This is the main lengthwise member of a 10 t transfer cart's welded frame, one on each side of the centreline. Measure from the centreline, the cart's middle and the deck's underside.

- The deck plate lies on top. Drive mounts and belly webs meet the underside, 120 below the deck.
- The inner face stands 250 from the centreline and borders a battery opening.
- The outer face is yours, up to 550; the side beams are cut to suit.
- Two webs, with outer faces at 275 and 425, weld to the underside from 1,010 behind the middle to 1,590 ahead.
- The end channels begin 2,327 from the middle, both ways.

The worst load is 10 t standing 650 behind the drive axle, which lies 1,250 behind the middle. Each member takes half: 32 kN m, with no web below it there. Side brackets also twist it. Plant floor, dust and oil. We need 120 a year.

The bending peaks where nothing stiffens the member from below, so the 120 mm depth must do the work alone. I choose a hollow section, 200 x 120 with a 16 mm wall, in S235. Its modulus is 298 cm³, so 32 kN m gives 107 MPa, less than half of yield.

An I-beam of this depth would bend as well but twist easily under the side brackets; a closed box resists both. At 200 wide, it runs from 250 to 450 off the centreline, and both webs land on the flat of its underside, just inside the round corners.

The piece is sawn square to 4,654 mm, which fills the space between the end channels. It has no holes or machined faces: everything that joins it is welded on, so a saw cut is all the work before the jig.

The model, in build123d:

```python
"""Main chord. x runs across the cart, y upright and z along it.

The origin is the middle of the section: 350 off the centreline, 60 below the deck's underside, at the cart's middle.
"""

from build123d import *

LENGTH = 4800
OVERHANG = 13
BAND_H = 120
BAND_W = 60
BAND_Y = LENGTH / 2 - OVERHANG
INNER_Y = BAND_Y - BAND_W
CHORD_W = 200
CHORD_T = 16
CHORD_R = 24
CUT = Mode.SUBTRACT


def box_section(w, h, wall, r):
    with BuildSketch() as sketch:
        RectangleRounded(w, h, r)
        RectangleRounded(w - 2 * wall, h - 2 * wall, r - wall, mode=CUT)
    return sketch.sketch


with BuildPart() as part:
    extrude(box_section(CHORD_W, BAND_H, CHORD_T, CHORD_R), INNER_Y, both=True)

result = part.part
```
